Shaft for the sealed underwater motor of a trolling motor. It carries the winding and drives the propeller with up to 3.2 N·m at about 1,200 rpm, while up to 222 N of thrust pushes it forward.

Distances run aft from the rear face of the front ball bearing:

- 608 bearing (8 x 22 x 7), ahead of zero; it takes the thrust.
- Wound armature, bore 10 mm, bonded on, from 4 to 224.
- Bronze bush, bore 10.01 mm, 227 to 241.
- Two lip seals for a 10 mm shaft, 241 to 252.
- Drive pin, 4 mm, across the shaft at 257.
- Propeller seat for washer and M8 locknut at 275, together 10.8 mm high. The hub's mouth ends at 291.

If the drive pin has sheared, the owner must still be able to undo the nut. Fresh water at the aft end. 30,000 a year.

One bar does it all: 303 stainless, which resists fresh water and turns well. The main diameter is 9.96 mm, which gives 0.05 mm of play in the bush and a thin gap for the adhesive under the armature. It is ground, because the seals and the bush run on it.

At the front the shaft steps down to 8.005 mm for a tight bearing fit. That shoulder passes on the thrust: 222 N over about 27 mm² is 8 MPa. Torque gives 16 MPa in the plain shaft, and even four times that at the pin hole is far below the yield of about 240 MPa.

The M8 stud begins 4 mm inside the propeller's seat, so the nut clamps the hub and not the shaft's shoulder. A 6.2 mm relief lets the thread run out. The end stands 2 mm past the nut and has a 1.2 mm slot, where a screwdriver holds the shaft if the pin is gone.

The model, in CadQuery:

```python
"""Armature shaft. Its z points forward, and the rear face of the front bearing, where the brief's distances start, lies at z = 64."""

import cadquery as cq

SEAT_X = 64
BEARING = (8, 22, 7)
AXLE_D, AXLE_PLAY, AXLE_X, JOURNAL_D, JOURNAL_X = 10, 0.04, (-224, 72), BEARING[0] + 0.005, SEAT_X  # k5 for a 608 bearing
AXLE_SLOT = (1.2, 2)  # a screwdriver holds the armature here if the drive pin has sheared
STUD_D, STUD_L, RELIEF_D, RELIEF_W, DRIVE_PIN_D, DRIVE_PIN_X = 8, 17, 6.2, 2.5, 4, -193  # M8 nut and drive pin of the propeller

(x0, x1), r, j = AXLE_X, (AXLE_D - AXLE_PLAY) / 2, JOURNAL_D / 2
shoulder, stud, neck = x0 + STUD_L, STUD_D / 2, RELIEF_D / 2

shaft = (
    cq.Workplane("XZ")
    .polyline([
        (0, x0), (stud - 0.8, x0), (stud, x0 + 0.8), (stud, shoulder - RELIEF_W), (neck, shoulder - RELIEF_W), (neck, shoulder),
        (r - 0.5, shoulder), (r, shoulder + 0.5), (r, JOURNAL_X), (j, JOURNAL_X), (j, x1 - 0.5), (j - 0.5, x1), (0, x1),
    ])
    .close()
    .revolve(360, (0, 0, 0), (0, 1, 0))
)
drive_pin = cq.Workplane("XZ", origin=(0, 0, DRIVE_PIN_X)).circle(DRIVE_PIN_D / 2).extrude(6, both=True)
slot = cq.Workplane("XY", origin=(0, 0, x0)).rect(12, AXLE_SLOT[0]).extrude(AXLE_SLOT[1])

result = shaft.cut(drive_pin).cut(slot)
```
